This screw turns a small motor's rotation into the stroke that bends a robot finger. One type must serve four fingers and the thumb, whose load acts the other way.

Positions in mm from the driven end.

- Nut: M3 x 0.5, threaded over 6; the thread's near end travels from 10.6 to 29.5. A counterbore of 3.5 carries the nut 1.7 further toward the driven end, to 8.9 at the nearest. At least 4 mm must stay engaged. The nut's carrier is a tube of 3.2 bore round the screw; with the nut at its nearest, this bore ends at 34.2.
- Spur gear, 2 wide, from 2 to 4; it brings up to 30 mN·m.
- Fingers: thrust bearing 5 x 10 x 4, its near face at 4.6, takes 660 N pulling toward the nut. A 3 mm plain bush guides the driven end.
- Thumb: thrust bearing 3 x 8 x 3.5, its face at 1.9, takes 114 N the opposite way. A 5 mm plain bush guides the other side.
- Must resist corrosion indoors.
- 15,000 a year.

Two bearings of different bore, one for each direction of load, lead to a stepped screw with a journal for each: 2.99 mm at the driven end and 4.99 mm behind a collar. The unused one runs in a plain bush.

At 15,000 a year, the blank is turned from 7 mm stainless bar on a sliding-head lathe and the thread is rolled. Heading does not suit it: the thick end would take 27 mm of 2.7 mm wire, ten diameters, and two blows upset about 4.5. Journals, collar and gear seat are then ground. In the thread's 5.03 mm², 660 N make 131 MPa.

The collar is 6.6 mm across and bears on the 5 mm bearing's washer with about 45 MPa. It also stops the gear, which is pressed on a 5.5 mm seat with a milled flat for the torque.

Past the large journal, a cone at 30° to the axis leads down to a 2.7 mm neck, on which the rolled thread runs out. Full thread starts at 9.9 mm, before the nearest position of the nut's thread at 10.6; the nut's counterbore passes over the neck. The screw ends at 34 mm, so 4.5 mm of the nut is still engaged at its far end.

The part in build123d (millimetres):

```python
"""Lead screw. The gear is pressed over a chamfer, up to the collar; the rolled thread runs out on a neck."""

import math
from build123d import *

PITCH = {1.4: 0.3, 1.6: 0.35, 2: 0.4, 3: 0.5, 4.5: 0.5, 8: 1}
THRUST = (5, 10, 4)
THUMB_THRUST = (3, 8, 3.5)
BEARING_FIT = 0.01
SCREW_D, SCREW_L, SCREW_SEAT_D, SCREW_FLAT, COLLAR_D = 3, 34, 5.5, 2.4, 6.6
SCREW_SEAT, COLLAR_T, JOURNAL_L, SCREW_CONE, RUN_OUT = (1.9, 4), 0.6, 2.3, 30, 1  # the gear's seat from and to; the cone's angle to the axis; two pitches at a thread's end
HIGH = (Align.CENTER, Align.CENTER, Align.MAX)
CUT = Mode.SUBTRACT
COLLAR_TOP, SCREW_BLANK = SCREW_SEAT[1] + COLLAR_T, SCREW_D - 0.65 * PITCH[SCREW_D]
SCREW_STEPS = [  # diameter, from, to
    (THUMB_THRUST[0] - BEARING_FIT, 0, SCREW_SEAT[0]),
    (SCREW_SEAT_D, *SCREW_SEAT),
    (COLLAR_D, SCREW_SEAT[1], COLLAR_TOP),
    (THRUST[0] - BEARING_FIT, COLLAR_TOP, COLLAR_TOP + JOURNAL_L),
]
SCREW_NECK = round(COLLAR_TOP + JOURNAL_L + (THRUST[0] - SCREW_BLANK) / 2 / math.tan(math.radians(SCREW_CONE)), 1)
SCREW_THREAD_FROM = SCREW_NECK + RUN_OUT

shank = [(SCREW_BLANK, SCREW_NECK, SCREW_THREAD_FROM), (SCREW_D, SCREW_THREAD_FROM, SCREW_L)]
with BuildPart() as screw:
    with BuildSketch(Plane.XZ):
        Polygon((0, 0), *[(d / 2, z) for d, *ends in SCREW_STEPS + shank for z in ends], (0, SCREW_L), align=None)
    revolve()
    rims = [level.sort_by(SortBy.RADIUS)[-1] for level in screw.edges().filter_by(GeomType.CIRCLE).group_by(Axis.Z)]
    chamfer([rims[k] for k in (0, 1, -1)], 0.2)
    with Locations((0, SCREW_FLAT + 1, SCREW_SEAT[1])):
        Box(COLLAR_D, 2, SCREW_SEAT[1], align=HIGH, mode=CUT)

result = screw.part
```
